Make the cover that carries the seesaw pivot of a laboratory rocker, 3,000 a year, at 4 to 60 °C and under spills. From the tray's centre on the deck (x right, y rear, z up), the pivot axis lies along y at z 33 in two plain bushes, 10 mm outside and 4.5 mm long under 15 mm flanges that seat at y ±22.5; a frame swings ±13° above, its flat underside 17 mm over the axis, and four pillars offer 6.5 mm spigots at x and y ±95, ending at z 2.95, outside a 176 mm square deck opening with a 2 mm kerb. A link rises through the cover within x 25 to 65 and y 72 to 84, its 15 mm wide eye passing at assembly, while the drive below reaches z -12.5; a hand on the tray loads the rear bush with up to 1,150 N, up or down, and the front one with about 60% of that the other way.

The load on the bushes never quite goes away, and plain polypropylene would creep under it at 60 °C, so I use a 30% glass-filled grade. On the rear seat, where the wall is 4.2 mm thick, 1,150 N / (10 x 4.2 mm) is 27 MPa.

A hollow pedestal with 3 mm walls spreads that load into the plate, from 50 mm wide near the axis to 108 mm at its foot. Inside, pads thicken the wall behind each bush. The seats are reamed after moulding, because the shaft needs them in line.

Below the 3 mm plate, ribs 14 mm deep run out from the pedestal to a square frame that fits the deck opening. They end 1 mm above the drive. The corners are recessed to a 3 mm floor, so each screw head nips the plastic by only 0.05 mm before it stops on the pillar's spigot.

The link's slot has a collar 7.5 mm high, which keeps water on the plate from running in.

The part in CadQuery (millimetres):

```python
"""Top cover. Heights count from the bench; the deck, z 0 in the brief, is at 84."""

from math import hypot, radians, tan
import cadquery as cq

DECK = 84
COVER, COVER_R, COVER_TOP, COVER_T, RECESS, RECESS_W = 208, 10, 89.5, 3, 2.5, 30
COVER_CORNERS = [(x * COVER / 2, y * COVER / 2) for x in (-1, 1) for y in (-1, 1)]
COVER_SCREWS = [(x, y) for x in (-95, 95) for y in (-95, 95)]
PIVOT_Z = 117
PEDESTAL_FOOT, PEDESTAL_HEAD, PEDESTAL_TOP, PEDESTAL_Y, HUMP_R = 54, 25, 119.5, 23.8, 10
BUSH_SEAT, BUSH_D, BUSH_L, BUSH_FLANGE = 22.5, 10, 4.5, 15  # flanged bush 8 x 10 x 5.5 in a reamed H7 seat
COLLAR_X, COLLAR, COLLAR_SLOT, COLLAR_TOP = 48.5, (63, 17), (58, 12.5), 97
RIB_T, RIB_H, RIB_AT, RIB_FRAME = 1.8, 14, (58, 62), 85.5
CARRIER_T = 4
LINK_T = 8
LINK_FLOAT = 2
RAIL_Y = 64
TILT_WASHER = (16, 4)
LINK_Y = RAIL_Y + CARRIER_T + TILT_WASHER[1] + LINK_FLOAT
COLLAR_AT = (COLLAR_X, LINK_Y + LINK_T / 2)
SPIGOT_D = 6.5


def both_sides(half):
    return [*half, *[(-u, v) for u, v in reversed(half)]]


def taper(size, z0, z1, draft, radius, at=(0, 0)):
    """A block with round corners that has that size at z0 and narrows toward z1."""
    less = 2 * abs(z1 - z0) * tan(radians(draft))
    first = cq.Sketch().rect(*size).vertices().fillet(radius)
    last = cq.Sketch().rect(size[0] - less, size[1] - less).vertices().fillet(radius)
    return (
        cq.Workplane("XY", origin=(*at, z0))
        .placeSketch(first, last.moved(cq.Location(cq.Vector(0, 0, z1 - z0))))
        .loft(ruled=True)
    )


def rib(start, end, root, tip, thick):
    run = cq.Vector(*end) - cq.Vector(*start)
    thin = thick / 2 - abs(tip - root) * tan(radians(1))
    middle = cq.Vector(*start, root) + run * 0.5
    return (
        cq.Workplane(cq.Plane(origin=middle, xDir=run, normal=(0, 0, 1)))
        .rect(run.Length, thick)
        .workplane(offset=tip - root)
        .rect(run.Length - 1, 2 * thin)
        .loft(ruled=True)
    )


def pedestal(inset):
    """The ridge that carries the pivot; with an inset, the hollow in it."""
    low = COVER_TOP - 1 - inset
    run = (PEDESTAL_FOOT - PEDESTAL_HEAD) / (PEDESTAL_TOP - COVER_TOP)
    flank = [(PEDESTAL_HEAD + (PEDESTAL_TOP - z) * run - inset * hypot(1, run), z) for z in (low, PEDESTAL_TOP - inset)]
    hump = [(HUMP_R + 3 - 0.6 * inset, PEDESTAL_TOP - inset), (HUMP_R - 2 - 0.6 * inset, PIVOT_Z + HUMP_R - inset)]
    points = both_sides(flank + hump)
    profile = cq.Sketch().polygon([*points, points[0]]).vertices(">Y").fillet(6 - inset)
    return (
        cq.Workplane("XZ")
        .placeSketch(profile)
        .extrude(PEDESTAL_Y + 1, both=True)
        .intersect(taper((COVER, 2 * (PEDESTAL_Y - inset)), low, PIVOT_Z + 2 * HUMP_R, 1.5, 1))
    )


def cover_room(inset):
    """The hollow under the cover's plate; it leaves a floor under each screw."""
    room = taper((COVER - 2 * inset,) * 2, DECK, COVER_TOP - inset, 2, COVER_R - inset)
    for at in COVER_CORNERS:
        room = room.cut(taper((RECESS_W + 2 * inset,) * 2, COVER_TOP - inset, DECK, 2, 6 + inset, at))
    return room


def bush_pad(side):
    """Thickens the pedestal's wall to nearly the length of a bush."""
    return taper((14, 3), PIVOT_Z - 7, PIVOT_Z + HUMP_R - 2, -1, 1, (0, side * (BUSH_SEAT - BUSH_L + 1.8)))


seat = BUSH_D

under, reach = COVER_TOP - COVER_T, RIB_FRAME + 0.3

# plate with a recess at each corner
cover = taper((COVER, COVER), DECK, COVER_TOP, 3, COVER_R)
for at in COVER_CORNERS:
    cover = cover.cut(taper((RECESS_W, RECESS_W), COVER_TOP - RECESS, COVER_TOP, -10, 6, at))
cover = cover.faces(">Z").edges().fillet(2)

# pedestal, blended into the plate along its foot
foot = cq.selectors.BoxSelector(
    (-PEDESTAL_FOOT - 5, -PEDESTAL_Y - 5, COVER_TOP - 0.1),
    (PEDESTAL_FOOT + 5, PEDESTAL_Y + 5, COVER_TOP + 0.1),
)
cover = cover.union(pedestal(0)).edges(foot).fillet(3)

# collar and hollows
cover = (
    cover.union(taper(COLLAR, COVER_TOP, COLLAR_TOP, 2, 4, COLLAR_AT))
    .cut(cover_room(COVER_T))
    .cut(pedestal(COVER_T))
    .cut(taper(COLLAR_SLOT, COLLAR_TOP, under, -1, 1.5, COLLAR_AT))
)

# ribs and bush seats
outside, inside = (
    taper((2 * RIB_FRAME + s * RIB_T,) * 2, under, under - RIB_H, s, 2 + s * RIB_T / 2) for s in (1, -1)
)
cover = cover.union(outside.cut(inside))
for s in (-1, 1):
    x, y, near = s * RIB_AT[0], s * RIB_AT[1], s * PEDESTAL_Y
    runs = [((-reach, near), (reach, near)), ((-reach, y), (reach, y)), ((x, -y), (x, y)), ((0, near), (0, s * reach))]
    cover = cover.union(bush_pad(s))
    for a, b in runs:
        cover = cover.union(rib(a, b, under, under - RIB_H, RIB_T))
    wall = cq.Plane(origin=(0, s * BUSH_SEAT, PIVOT_Z), xDir=(1, 0, 0), normal=(0, s, 0))
    cover = cover.cut(cq.Workplane(wall).circle(BUSH_FLANGE / 2 + 0.3).extrude(2))
    cover = cover.cut(cq.Workplane(wall).circle(seat / 2).extrude(-(BUSH_L + 1)))

# screw holes
cover = (
    cover.copyWorkplane(cq.Workplane("XY", origin=(0, 0, COVER_TOP)))
    .pushPoints(COVER_SCREWS)
    .hole(SPIGOT_D + 0.5)
)

result = cover
```
